- A finger pushes this stem 6 mm into a bore, to meter air to a pipette. One stem must serve two valves.
- Datum: the bore's mouth, x inward, stem at rest.
- Bore: 5.8 mm, floor at 21.2. From 8.3 its roof is flat, 1.4 above the axis.
- Air enters through the roof at 6.5. A rubber spout (2.4 outside, 1.4 bore) hangs from the roof at 12.2 in one valve and 11.6 in the other, down to 0.7 above the axis. It must be pressed back 0.5 and be shut at rest.
- The opening must grow from nothing to at least 1 mm².
- The mouth is a vent, 6.3 wide; it narrows to 5.8 by 0.8 deep in one valve and 3.6 in the other. The stem must seal beyond that.
- Spring: 7.6 outside, 0.55 wire, 3.1 to 6.6 N, from x = 0 to -11.
- Push button: 3.96 hole, 5.5 deep, from x = -11.8 outward.
- 40,000 a year.

The spout wants a smooth face 1.2 mm above the axis, so I cut a flat along the 5.6 mm stem. The bore's flat roof, 0.2 mm above it, also stops the stem from turning. The flat ends in a ramp that lifts the spout's lip when the stem goes in.

Metering is a 50° V groove in the flat. Its tip lies at 9.5, so it reaches the spout's bore after 2.0 mm of travel in one valve and 1.4 in the other. It is 0.48 mm deep 2.4 mm from the tip, for drops, then falls to 1.6 mm, where it opens 1.2 mm².

A 4 x 1 O-ring on a 4.1 mm root is squeezed 15% in the bore. The end meets the floor after 6 mm and is the stop.

A 7.6 mm flange takes the spring and bears on the button, so their joint is only ever pressed together. Acetal slides well on greased rubber. The mould parts away from the flat, since a flash line there would leak.

The part in FreeCAD (millimetres):

```python
"""Valve stem. The spring presses its flange against the trigger, so that their joint is never pulled."""

import math
import FreeCAD as App
import Part
from FreeCAD import Vector

RIM = -13
RIM_T = 1.2
STEM_D = 5.6
SHANK_D = 4
RING_ROOT = 4.1
FLAT = 1.2
SHANK_END = -17
STEM_END = 15.2
RING_X = -1.2
GROOVE_TIP, GROOVE_ANGLE, GROOVE = 9.5, 50, [(0, 0), (2.4, 0.48), (3.9, 1.6), (8.9, 1.6)]  # run and depth
SPRING_D = 7.6
SPRING_WIRE = 0.55
SPRING_L = -RIM - RIM_T - 0.8  # from the stem's flange


def turned(*points):
    """A body of revolution about z, from (radius, z) corners."""
    corners = [Vector(x, 0, z) for x, z in points]
    profile = Part.Face(Part.makePolygon(corners + corners[:1]))
    return profile.revolve(Vector(0, 0, 0), Vector(0, 0, 1), 360)


r, shank, root, pilot = STEM_D / 2, SHANK_D / 2, RING_ROOT / 2, SPRING_D / 2 - SPRING_WIRE - 0.15
stem = turned((0, SHANK_END), (shank - 0.3, SHANK_END), (shank, SHANK_END + 0.8), (shank, RIM + RIM_T), (SPRING_D / 2, RIM + RIM_T),
              (SPRING_D / 2, -SPRING_L), (pilot, -SPRING_L), (pilot, 1 - SPRING_L), (shank, 1 - SPRING_L),
              (shank, RING_X - 1.7), (r, RING_X - 1.7), (r, RING_X - 0.7), (root, RING_X - 0.7), (root, RING_X + 0.7),
              (r, RING_X + 0.7), (r, STEM_END - 0.4), (r - 0.4, STEM_END), (0, STEM_END))
stem = stem.rotated(Vector(0, 0, 0), Vector(0, 1, 0), 90)

# The flat ends in a ramp that lifts the seal's lip when the stem goes in
corners = [Vector(x, -r, z) for x, z in [(RING_X + 1.5, r + 1), (RING_X + 1.5, FLAT), (STEM_END - 1.3, FLAT),
                                         (STEM_END + 0.2, FLAT - 1), (STEM_END + 0.2, r + 1)]]
flat = Part.Face(Part.makePolygon(corners + corners[:1])).extrude(Vector(0, 2 * r, 0))
stem = stem.cut(flat)

# Metering groove: the deeper the press, the larger its section under the seal
sections = []
for run, depth in GROOVE:
    half = (depth + 0.5) * math.tan(math.radians(GROOVE_ANGLE / 2))
    x = GROOVE_TIP - run
    corners = [Vector(x, -half, FLAT + 0.5), Vector(x, 0, FLAT - depth), Vector(x, half, FLAT + 0.5)]
    sections.append(Part.makePolygon(corners + corners[:1]))
groove = Part.makeLoft(sections, True, True)  # solid, ruled
stem = stem.cut(groove)

result = stem
Part.show(result)
```
